The first pinion of a small servo's gear train sits on the motor's shaft.

Requirements, with heights from the motor's face:

- Shaft 1.5 mm, with a light knurl up to 1.52 mm, ending at 2.6 mm. The motor's nose is 0.6 mm high.
- Drives a 51-tooth wheel of module 0.3, 20 degrees, profile shift -0.5, 15.55 mm across its tips. Centres 9 mm apart; the wheel's face lies from 1.3 to 2.3 mm.
- Reduction 5.67:1.
- Must pass a 3.95 mm hole with the motor, and stay under a ceiling at 2.95 mm.
- 3.6 mN m at stall, 9,300 rpm in use. It must not slip on the shaft.
- 100,000 a year.

A reduction of 5.67 from 51 teeth means nine teeth here. So few would be undercut at 20 degrees, so the profile is shifted by +0.5, which also suits the wheel's -0.5. The tips come to 3.55 mm and pass the hole.

Between the tooth roots, at 2.24 mm, and the 1.49 mm bore only 0.375 mm of rim is left. That rim has to hold a press fit, which is why the pinion is brass: turned, reamed, then hobbed on its bore so that the teeth run true to it. The knurl's 0.03 mm of interference grips without asking more of the rim, and a small chamfer leads the shaft in.

At 1.9 mm long it overlaps the wheel's 1 mm face at both ends, so it need not be pressed to an exact height.

CAD program (FreeCAD, mm):

```python
"""Motor pinion. Z = 0 is its chamfered lower end, pressed to 0.75 mm above the motor's face; Z points away from the motor."""

import FreeCAD as App
import Part
from FreeCAD import Vector
from math import acos, atan2, cos, degrees, hypot, pi, radians, sin, tan

MOTOR_MESH = dict(
    module=0.3,
    centres=9,
    teeth=(9, 51),
    shifts=(0.5, -0.5),
    tips=(3.55, 15.55),
    thinning=(0.03, 0.25),
    root_room=(0.35, 0.35),
)
PINION = 0
PRESSURE_ANGLE = 20
MOTOR_SHAFT_D = 1.5
PINION_H = 1.9
PINION_BORE = MOTOR_SHAFT_D - 0.01


def polar(radius, angle):
    return Vector(radius * cos(angle), radius * sin(angle), 0)


def spline(points):
    curve = Part.BSplineCurve()
    curve.interpolate(points)
    return curve.toShape()


def teeth(z, mesh, gear):
    """The outline of a stage's pinion or wheel at height z: involute flanks, fully round roots, and a tooth on +X."""
    module, count, alpha = mesh["module"], mesh["teeth"][gear], radians(PRESSURE_ANGLE)
    pitch, step = module * count / 2, 2 * pi / count
    base, tip = pitch * cos(alpha), mesh["tips"][gear] / 2
    root = mesh["centres"] - mesh["tips"][1 - gear] / 2 - mesh["root_room"][gear] * module
    thickness = module * (pi / 2 + 2 * mesh["shifts"][gear] * tan(alpha) - mesh["thinning"][gear])

    def roll(radius):
        return tan(acos(min(base / radius, 1)))

    def half_tooth(radius):
        return thickness / (2 * pitch) + tan(alpha) - alpha - roll(radius) + atan2(roll(radius), 1)

    round_r = 0
    for _ in range(10):  # the round grows until it touches both flanks
        round_r = base * (step / 2 - half_tooth(root + round_r))
    start = max(roll(root + round_r) - round_r / base, 0)
    radii = [base * hypot(1, start + (roll(tip) - start) * k / 6) for k in range(7)]
    rising = [polar(r, -half_tooth(r)) for r in radii]
    falling = [polar(r, half_tooth(r)) for r in reversed(radii)]
    tooth = [
        spline(rising),
        Part.Arc(rising[-1], Vector(tip, 0, 0), falling[0]).toShape(),
        spline(falling),
        Part.Arc(falling[-1], polar(root, step / 2), polar(radii[0], step - half_tooth(radii[0]))).toShape(),
    ]
    edges = [edge.rotated(Vector(0, 0, 0), Vector(0, 0, 1), degrees(k * step)) for k in range(count) for edge in tooth]
    return Part.Face(Part.Wire(edges)).translated(Vector(0, 0, z))


def pinion(z, mesh):
    return teeth(z, mesh, PINION)


part = pinion(0, MOTOR_MESH).extrude(Vector(0, 0, PINION_H))
part = part.cut(Part.makeCylinder(PINION_BORE / 2, PINION_H + 2, Vector(0, 0, -1)))
part = part.cut(Part.makeCone(PINION_BORE / 2 + 0.1, PINION_BORE / 2, 0.1))

result = part
Part.show(result)
```
